Each main wheel of a 15.2 kg aircraft needs a leg and axle. From the wheel's middle, the mounting block's top face is 67 mm up; the block is 10 mm thick and has an upright 6.1 mm hole 22 mm to one side. An M5 set screw enters this hole from the side away from the wheel, 5 mm below the top. The tyre is 80 mm across and 24 mm wide. The wheel turns on a 6 mm axle between two 8 mm collars, which need straight axle from 12.9 mm on the leg's side to 18.1 mm on the other. A hard landing puts 224 N upward and 112 N backward on the wheel. Six legs are needed a year, for outdoor use.

Hole and axle both suit a 6 mm rod, so leg and axle can be one bent rod, with no joint to work loose. At the block's lower face the upward load gives 224 x 22 = 4.9 N m and the backward load 112 x 57 = 6.4 N m. Together these make 8.1 N m, or 380 MPa of bending in a 6 mm rod. Mild steel would stay bent, so I use 42CrMo4, bent soft, then hardened and tempered to 26 to 30 HRC. That gives a tensile strength of about 870 to 970 MPa, and the leg yields well above 380 MPa.

The bend has a 9 mm radius and ends 13 mm from the wheel's middle, just clear of the inner collar. The axle runs 20 mm past the middle on the far side. The upright part passes the tyre with 7 mm to spare.

A flat 0.5 mm deep and 7.5 mm long is ground at the top for the set screw. It stops the leg from turning, and its lower shoulder meets the screw when a landing pushes up. Zinc plating keeps off rust. Its hydrogen can crack steel of 1000 MPa and more, so the leg must be no harder than 30 HRC, or it could snap on landing.

CAD program (build123d, mm):

```python
"""Main leg. The origin lies on the block's top face, 67 above the wheel's middle; z is up, and the upright part stands at y = 22."""

from build123d import *

BOOM_Z = 124
CAP_DEPTH = 17
MAIN_TYRE = (80, 24)
LEG_D, LEG_Y, LEG_BEND, AXLE_END = 6, 22, 9, 20  # a bent wire beside each wheel
LEG_FLAT = (0.5, 7.5)
MAIN_DROP = BOOM_Z - CAP_DEPTH - MAIN_TYRE[0] / 2


def block(x0, x1, y0, y1, z0, z1, at=Plane.XY):
    return Solid.make_box(x1 - x0, y1 - y0, z1 - z0, Plane((x0, y0, z0))).moved(Location(at))


drop = MAIN_DROP

deep, long = LEG_FLAT
with BuildPart() as p:
    with BuildLine(Plane.YZ) as path:
        FilletPolyline((LEG_Y, 0), (LEG_Y, -drop), (-AXLE_END, -drop), radius=LEG_BEND)
    with BuildSketch():
        with Locations((0, LEG_Y)):
            Circle(LEG_D / 2)
    sweep(path=path.line)
    add(block(-LEG_D, LEG_D, LEG_Y + LEG_D / 2 - deep, LEG_Y + LEG_D, -long, 1), mode=Mode.SUBTRACT)

result = p.part
```
